At the elbow of the rover's arm, a strain wave gear must turn the drum that carries the forearm. The part that joins them also closes the drum's end. One a year, in dusty rooms.

Measure inward from the drum's end face. The drum is 60 mm across, with a 50 mm bore and six M2.5 threads on a 55 mm circle. The gear's flexible cup has its floor at 11 mm, facing you: a boss 23 mm across and 3 mm thick, with an 11 mm centre bore. On a 17 mm circle it has six holes for M3 screws, put in from inside the cup, and three 3 mm dowel holes midway between screws. A fixed ring of 36.5 mm bore surrounds the cup and starts 2.5 mm in.

Torque is 14 N·m continuous and 27 N·m peak, in both directions.

Torque enters on a small circle and leaves on a large one, so the part is a thin disc with a central boss. It is turned from 6061-T6 in one clamping for the two pilots, which keeps gear and drum concentric, and anodised black.

The boss matches the cup's 23 mm and ends at 11 mm, well inside the fixed ring. A 10.95 mm nose, 2 mm long, centres the cup. Screws alone would depend on friction, so three dowels carry the torque. At 27 N·m each takes 27 / (3 x 0.0085) = 1,060 N. Over 5 mm of depth that presses on the aluminium with 71 MPa.

The disc is 60 mm across and 2.5 mm thick, with a 1 mm step that pilots in the drum's bore. Six M2.5 screws on the 55 mm circle see only 164 N each at peak torque. The disc has no other openings, so it keeps dust out.

The model, in CadQuery:

```python
"""Elbow cap. z runs inward, and the drum's end face is at z = -29.5."""

import math
import cadquery as cq


def polar(radius, angle):
    return radius * math.cos(math.radians(angle)), radius * math.sin(math.radians(angle))


def bolt_circle(d, count, start=0):
    return [polar(d / 2, start + 360 * k / count) for k in range(count)]


LEAD = 0.4  # lead-in of seats and shaft ends
SLIP = 0.05
PITCH = {2: 0.4, 2.5: 0.45, 3: 0.5, 4: 0.7, 5: 0.8}
CLEAR = {2: 2.4, 2.5: 2.9, 3: 3.4, 4: 4.5}
DOWEL = 3
DOWEL_IN = 5

# size 14, 6708
width = 6
cup = 18.5
boss = 23
boss_circle = 17
boss_screw = 3
seat = 50 - 0.016
d = 60
thick = 2.5
cap_holes = bolt_circle(55, 6, 30)

BOSS_SCREW_L = {2: 8, 3: 8, 4: 10}
MOUNT_PILOT = 3
JOINT_GAP = 0.5
CUP_FLOOR = 3
DRUM_W = 32


def tap(body, points, d, depth):
    """Blind tapped holes; the tap drill runs two pitches further."""
    return (
        body.pushPoints(points).hole(d, depth)
        .pushPoints(points).hole(d - PITCH[d], depth + 2 * PITCH[d])
    )


def dowel_hole(body, points, d=DOWEL):
    """Blind reamed holes; their drill runs further."""
    return (
        body.pushPoints(points).hole(d, DOWEL_IN)
        .pushPoints(points).hole(d - 0.2, DOWEL_IN + 1)
    )


mount_face = width - MOUNT_PILOT
end = mount_face - JOINT_GAP - DRUM_W
pilot = seat - SLIP
nose = 11 - SLIP
bevel = 0.3

cap = (
    cq.Workplane("XZ")
    .polyline([
        (0, end - thick),
        (d / 2 - bevel, end - thick),
        (d / 2, end - thick + bevel),
        (d / 2, end),
        (pilot / 2, end),
        (pilot / 2, end + 1 - bevel),
        (pilot / 2 - bevel, end + 1),
        (boss / 2, end + 1),
        (boss / 2, -cup),
        (nose / 2, -cup),
        (nose / 2, 2 - cup - LEAD),
        (nose / 2 - LEAD, 2 - cup),
        (0, 2 - cup),
    ])
    .close()
    .revolve(360, (0, 0, 0), (0, 1, 0))
)

cap = (
    cap.copyWorkplane(cq.Workplane("XY", origin=(0, 0, end)))
    .pushPoints(cap_holes)
    .hole(CLEAR[2.5])
)

cap = cap.copyWorkplane(cq.Workplane("XY", origin=(0, 0, -cup)))
cap = dowel_hole(cap, bolt_circle(boss_circle, 3, 30))
cap = tap(cap, bolt_circle(boss_circle, 6), boss_screw,
          BOSS_SCREW_L[boss_screw] - CUP_FLOOR + 1.5 * PITCH[boss_screw])

result = cap
```
